This is the front half of a length-adjustable rail that carries one side of a UPS in a 19-inch rack. We need 20,000 a year.

Datums: the front post's rear face, mid-height, and the vertical plane facing the UPS.

- **Post:** four self-clinching M5 nuts (shank 6.4 mm), 18 mm from the plane, at ±6.35 and ±22.225 mm.
- **Sliding section inside it:** 77.4 mm high, 2.3 to 7.7 mm from the plane, edges rounded to 2.7 mm. It needs 0.2 to 0.5 mm of play and enters from the rear.
- **Stop screw:** M4 × 5 pan head, 609 mm back and 24.5 mm off mid-height. Its tip must end 4 to 6 mm from the plane. It takes 250 N lengthwise.
- **UPS supports:** they slide in from the front along the top edge, at most 41.5 mm up, and rest up to 648 mm back. Their lips hang 2 mm below that edge on the far side. Their plates pass 0.25 mm from the plane.
- **Load:** 294 N down, 125 N sideways.
- **Room:** 690 mm long.
- **Air:** indoor, sometimes damp.

The sliding section has to be held on every side except lengthwise, so I wrap it: a flat web with both long edges turned over into open hems. An inside radius of 3.0 mm round its 2.7 mm edges gives 0.3 mm of play.

The sheet is 2 mm DX51D, galvanised in the coil against the damp. The hems make the rail 82 mm high, with a smooth round crown 41 mm up for the supports. It is 669 mm long, 21 mm past the last support.

The end flange turns away from the UPS and leaves the flat face clear. It is 77 mm high, so its top lies 2.5 mm below the crown and the 2 mm lips pass over it. Its nut holes are drawn at 6.35 mm, 0.05 mm tight on the shanks, to show the press fit; nut catalogues ask for 6.4 mm.

One lip widens into a 14 mm lug, tapped M4 for the stop screw. Its outer face is 10 mm from the plane, which puts the screw's tip at 5 mm.

A progressive die makes the whole piece, tapping included.

The model, in CadQuery:

```python
"""Outer rail, lying on its face toward the UPS: x along its height from the middle, y back from the post, z away from the UPS."""

import math
import cadquery as cq

RACK_UNIT = 44.45
RACK_GAP = 12.7
HOLES = (-RACK_UNIT / 2, -RACK_GAP / 2, RACK_GAP / 2, RACK_UNIT / 2)
HOLE_COLUMN = 18
NUT_HOLE = 6.35  # 0.05 tight on the shank
BEND_RATIO = 0.8  # inside radius over thickness
CORNER_R = 1
CLOSED_LENGTH = 700
SHOWING = 31  # of the inner rail, when closed
PLAY = 0.3  # a side, between the hems
WEB = 72  # the flat between the hems, alike in both rails
FLANGE_W, FLANGE_R = 25, 4
HEM_START, RELIEF_W, RELIEF_PAST = 8.5, 2.5, 2  # the relief between flange and hem
OUTER_T, INNER_T = 2, 1.5  # sheet gauges
LENGTH = CLOSED_LENGTH - SHOWING
HEM_R = BEND_RATIO * INNER_T + INNER_T + PLAY
LIP = 5.5
FLANGE_H = 77  # the UPS supports' lips pass over this flange, 2.5 under the crown
CROWN_R = HEM_R + OUTER_T
STOP_AT, STOP_REACH = 60, 11.5  # from the outer rail's open end and from the hem
STOP_D = 4
STOP_Y, LUG_W, LUG_R = LENGTH - STOP_AT, 14, 4

BEND_R = BEND_RATIO * OUTER_T
ROOT = OUTER_T + BEND_R
DIAG = math.sqrt(0.5)

# web
floor, flank = WEB / 2 - RELIEF_PAST, HEM_START - RELIEF_W
web_edge = [
    (FLANGE_H / 2, ROOT),
    (FLANGE_H / 2, flank),
    (floor, flank),
    (floor, HEM_START),
    (WEB / 2, HEM_START),
    (WEB / 2, LENGTH),
]
web = (
    cq.Workplane("XY")
    .polyline(web_edge + [(-x, y) for x, y in reversed(web_edge)])
    .close()
    .extrude(OUTER_T)
    .edges("|Z")
    .filter(
        lambda e: flank - 0.1 < e.Center().y < HEM_START + 0.1
        and abs(abs(e.Center().x) - WEB / 2) > 0.1
    )
    .fillet(CORNER_R)
)


def hem(side):
    """An open hem along one side of the web."""
    return (
        cq.Workplane("XZ", origin=(side * WEB / 2, LENGTH, CROWN_R))
        .moveTo(0, -CROWN_R)
        .threePointArc((side * CROWN_R, 0), (0, CROWN_R))
        .lineTo(0, HEM_R)
        .threePointArc((side * HEM_R, 0), (0, -HEM_R))
        .close()
        .extrude(LENGTH - HEM_START)
    )


# lips
lip_plane = cq.Workplane("XY", origin=(0, 0, OUTER_T + 2 * HEM_R))
plain_lip = (
    lip_plane
    .moveTo(WEB / 2 - LIP / 2, (HEM_START + LENGTH) / 2)
    .rect(LIP, LENGTH - HEM_START)
    .extrude(OUTER_T)
    .edges("|Z and <X")
    .fillet(CORNER_R)
)
lip_x = LIP - WEB / 2
lug_x = STOP_REACH + LUG_W / 2 - WEB / 2
stop_lip = (
    lip_plane
    .polyline([
        (-WEB / 2, HEM_START),
        (lip_x, HEM_START),
        (lip_x, STOP_Y - LUG_W / 2),
        (lug_x, STOP_Y - LUG_W / 2),
        (lug_x, STOP_Y + LUG_W / 2),
        (lip_x, STOP_Y + LUG_W / 2),
        (lip_x, LENGTH),
        (-WEB / 2, LENGTH),
    ])
    .close()
    .extrude(OUTER_T)
    .edges("|Z").edges(">>X[1]")
    .fillet(CORNER_R)
    .edges("|Z").edges(">X")
    .fillet(LUG_R)
)

# bend between web and flange
bend = (
    cq.Workplane("YZ", origin=(-FLANGE_H / 2, ROOT, ROOT))
    .moveTo(-ROOT, 0)
    .threePointArc((-ROOT * DIAG, -ROOT * DIAG), (0, -ROOT))
    .lineTo(0, -BEND_R)
    .threePointArc((-BEND_R * DIAG, -BEND_R * DIAG), (-BEND_R, 0))
    .close()
    .extrude(FLANGE_H)
)

# flange
flange = (
    cq.Workplane("XZ")
    .moveTo(0, (ROOT + FLANGE_W) / 2)
    .rect(FLANGE_H, FLANGE_W - ROOT)
    .extrude(-OUTER_T)
    .edges("|Y and >Z")
    .fillet(FLANGE_R)
)
nut_holes = (
    cq.Workplane("XZ")
    .pushPoints([(x, HOLE_COLUMN) for x in HOLES])
    .circle(NUT_HOLE / 2)
    .extrude(-OUTER_T)
)

# tapped for the stop screw
stop_hole = (
    cq.Workplane("XY", origin=(STOP_REACH - WEB / 2, STOP_Y, 2 * CROWN_R))
    .circle(STOP_D / 2)
    .extrude(-OUTER_T)
)

result = (
    web
    .union(hem(-1))
    .union(hem(1))
    .union(stop_lip.cut(stop_hole))
    .union(plain_lip)
    .union(bend)
    .union(flange.cut(nut_holes))
)
```
